The plastic lid of a rice hopper is laid on and slid sideways, so that hooks on the hopper catch it and it cannot be lifted straight off. This part is what each hook catches.

- It sits under the lid on two bosses of 6.5 mm diameter, 20 mm apart, with pilot holes for 2.9 mm screws.
- The hook is 2.4 mm thick and passes midway between the bosses, square to the line that joins them.
- Its mouth reaches from 0.8 mm above the boss faces to 3 mm below them. Its throat stops 4.5 mm short of the bosses' line.
- A hand tugging at the lid puts 30 N on one of them.
- Washed daily with the lid; 2,000 a year.

The hook needs a bar across an open gap. Moulded on the lid, that bar would be an undercut and need a slide in the tool, so I make it a separate strip of 2 mm 304, laser-cut flat with no bends.

At 2 mm it leaves 0.8 mm above and 1 mm below in the hook's mouth, which lets the lid slide without jamming. It is 8 mm wide: it covers the 6.5 mm bosses and stops 0.5 mm short of the throat. The 28 mm length has round ends, with no corners to catch a cloth. Two 3.2 mm holes take the screws.

A 30 N tug in the middle gives 30 × 20/4 = 150 N·mm. Over a section of 8 × 2²/6 = 5.3 mm³ that is 28 MPa, so the strip stays straight.

The model, in build123d:

```python
"""Lid keeper."""

import math
from build123d import *

KEEPER = (8, 28, 2)
KEEPER_PITCH = 20


def heading(a, b):
    return math.degrees(math.atan2(b[1] - a[1], b[0] - a[0]))


def level(z):
    return Plane.XY.offset(z)


def disc(centre, d):
    return Face(Wire.make_circle(d / 2, Plane(origin=(*centre, 0))))


def slot(a, b, width):
    with BuildSketch() as sketch:
        with Locations(((a[0] + b[0]) / 2, (a[1] + b[1]) / 2)):
            SlotCenterToCenter(math.dist(a, b), width, rotation=heading(a, b))
    return sketch.face()


def pad(plane, sketch, depth, taper=0, mode=Mode.ADD):
    """Extrudes a sketch or several from the plane; with a taper it narrows as it goes."""
    faces = [plane * (f if depth > 0 else -f) for f in (sketch if isinstance(sketch, list) else [sketch])]
    return extrude(faces, amount=abs(depth), dir=plane.z_dir * math.copysign(1, depth), taper=taper, mode=mode)


def pocket(plane, sketch, depth, taper=0):
    return pad(plane, sketch, depth, taper, Mode.SUBTRACT)


def holes(plane, centres, d, depth):
    return pocket(plane, [disc(c, d) for c in centres], depth)


wide, long, thick = KEEPER
with BuildPart() as keeper:
    pad(level(0), slot((0, (wide - long) / 2), (0, (long - wide) / 2), wide), thick)
    holes(level(0), [(0, s * KEEPER_PITCH / 2) for s in (-1, 1)], 3.2, thick)

result = keeper.part
```
